- Datum: the bore's axis in the end face of an air cylinder; x right, y up, z outward.
- This cover closes that end and leads air into it.
- Cylinder: 63 mm bore, 64.4 mm at its mouth. The end face is 72 mm wide and runs from y = -41 to 46, with a side pad out to x = 48. It has four M6 threads at x = ±27.5, y = ±31.
- Air comes from a 3.5 mm channel in that face, at x = 29.5, y = -21.5.
- Seal: one moulded loop of 2 mm rubber cord. It runs 33.2 mm from the bore's axis, and 4.2 mm from the channel's where it goes round that.
- The piston's 55 mm end comes 3.9 mm out of the cylinder.
- At 8 bar the air pushes with π × 33.2² × 0.8 = 2.8 kN.
- Make 2,000 a year.

A domed cover with a groove on its inner face suits die casting, so it is A380 with 1.5° of draft. The sealing face is then machined, the screw holes are drilled and the outside is powder coated red. Straight walls in the groove and the air slot would drag in the die, so these have the 1.5° too, which opens each by 2 × 1.6 × tan 1.5° = 0.08 mm at the face.

- **Flange:** 6 mm thick, in the cylinder's outline. Each of the four screws holds 2.8 / 4 = 0.7 kN.
- **Dome:** 18 mm high with a 2.8 mm roof. Taken as a plate clamped at its edge, the roof sees 0.75 × 0.8 × 28² / 2.8² = 60 MPa. The hollow is 15.2 mm deep, so the piston stays 11 mm from the roof.
- **Groove:** 1.6 mm deep, which squeezes the 2 mm cord by a fifth. Walls on both sides hold the loop to its keyhole path.
- **Air slot:** 3 mm wide at the face, from the channel's mouth to the hollow. Without it the flat face would shut the channel off.

CAD program (build123d, mm):

```python
"""Near cap. The near and the far cap are mirror images."""

from math import hypot
from build123d import *

UP = (0, 0, 1)
STANDING = (Align.CENTER, Align.CENTER, Align.MIN)
CUT = Mode.SUBTRACT


def corners(a, b):
    return [(-a, -b), (a, -b), (a, b), (-a, b)]


DIE_DRAFT = 1.5
ACT_W = 72
ACT_FOOT = -41
ACT_SHOULDER = 39
ACT_TOP = 46
RIDGE_X = 23.5
PAD_X, PAD_TOP, PAD_FOOT = 48, 8, -36.5
ACT_SECTION = [(-ACT_W / 2, ACT_FOOT, 3), (ACT_W / 2, ACT_FOOT, 1), (ACT_W / 2 + 1, PAD_FOOT - 1.5, 1), (PAD_X, PAD_FOOT, 1), (PAD_X, PAD_TOP, 1.5), (ACT_W / 2, PAD_TOP + 1.5, 2), (ACT_W / 2, ACT_SHOULDER, 2),
               (RIDGE_X + 1.5, ACT_SHOULDER, 1), (RIDGE_X, ACT_TOP, 2), (-RIDGE_X, ACT_TOP, 2), (-RIDGE_X - 1.5, ACT_SHOULDER, 1), (-ACT_W / 2, ACT_SHOULDER, 2)]
CAP_SCREWS = corners(27.5, 31)
CHANNEL = (29.5, -21.5)
CAP_T, CAP_STEP, CAP_DOME, CAP_DOME_R, CAP_WALL = 6, 1.2, 18, 32, 2.8
CAP_SEAL_R, CAP_CORD, CAP_LOOP, CAP_SLOT = 33.2, 2, 4.2, 3  # the seal is moulded to go round bore and channel
CAP_HOLES = ([(*p, 0) for p in CAP_SCREWS], UP, 6.6, CAP_T)  # spots, way, diameter and depth


def outline(points):
    """A face through corners (u, v) or (u, v, radius)."""
    with BuildSketch() as face:
        Polygon(*[p[:2] for p in points], align=None)
        for u, v, radius in (p for p in points if len(p) == 3):
            fillet(face.vertices().sort_by_distance((u, v, 0))[0], radius)
    return face.sketch


def turn(points, axis=Axis.Z, mode=Mode.ADD):
    """Revolves corners (radius, height) about z or y."""
    revolve((Plane.XZ if axis == Axis.Z else Plane.XY) * outline(points), axis, mode=mode)


def pull(start, end, draft=0, mode=Mode.ADD):
    """Extrudes the last sketch from one height to another, narrowing by the draft."""
    solid = extrude(amount=abs(end - start), taper=draft, mode=Mode.PRIVATE)
    add(Pos(0, 0, start) * (solid if end > start else solid.mirror(Plane.XY)), mode=mode)


def drill(*sets):
    for spots, way, d, depth in sets:
        with Locations(*[Plane(p, z_dir=way).location for p in spots]):
            Cylinder(d / 2, depth, align=STANDING, mode=CUT)


def near(a, b):
    return abs(a - b) < 0.01


def seal_loop(grow=0):
    """The keyhole that the cap's seal follows."""
    with BuildSketch() as loop:
        Circle(CAP_SEAL_R + grow)
        SlotCenterPoint(Vector(CHANNEL) / 2, CHANNEL, 2 * (CAP_LOOP + grow))
        fillet([v for v in loop.vertices() if near(hypot(v.X, v.Y), CAP_SEAL_R + grow) and v.Y < -1], 2.4 - grow)
    return loop.sketch


def cap_casting(stock=0):
    depth, inner = 0.8 * CAP_CORD, CAP_DOME_R - CAP_WALL
    with BuildPart() as cap:
        with BuildSketch():
            add(outline(ACT_SECTION))
        pull(-stock, CAP_T - CAP_STEP, DIE_DRAFT)
        with BuildSketch():
            with Locations((0, (ACT_FOOT + ACT_SHOULDER) / 2)):
                RectangleRounded(ACT_W - 3, ACT_SHOULDER - ACT_FOOT - 3, 3)
        pull(CAP_T - CAP_STEP, CAP_T, 10)
        turn([(0, CAP_T - 1), (CAP_DOME_R + 2, CAP_T - 1), (CAP_DOME_R + 2, CAP_T), (CAP_DOME_R, CAP_T, 2), (CAP_DOME_R - 1.5, CAP_DOME, 2), (0, CAP_DOME)])
        with BuildSketch():
            add(seal_loop(0.64 * CAP_CORD))  # at the face; the draft brings it to 0.62 at the groove's floor
        pull(-stock, depth, DIE_DRAFT, CUT)
        with BuildSketch():  # the land inside the groove narrows toward the face
            add(seal_loop(-0.62 * CAP_CORD))
        pull(depth, -stock, DIE_DRAFT)
        with BuildSketch():
            SlotCenterPoint(Vector(CHANNEL) / 2, CHANNEL, CAP_SLOT)  # leads the air into the end room
        pull(-stock, depth, DIE_DRAFT, CUT)
        turn([(0, -stock), (inner + 0.6, -stock), (inner - 1.2, CAP_DOME - CAP_WALL, 1.5), (0, CAP_DOME - CAP_WALL)], mode=CUT)
    return cap.part


end = -1

with BuildPart() as cap:
    add(cap_casting())
    drill(CAP_HOLES)

result = cap.part if end < 0 else cap.part.mirror(Plane.YZ)
```
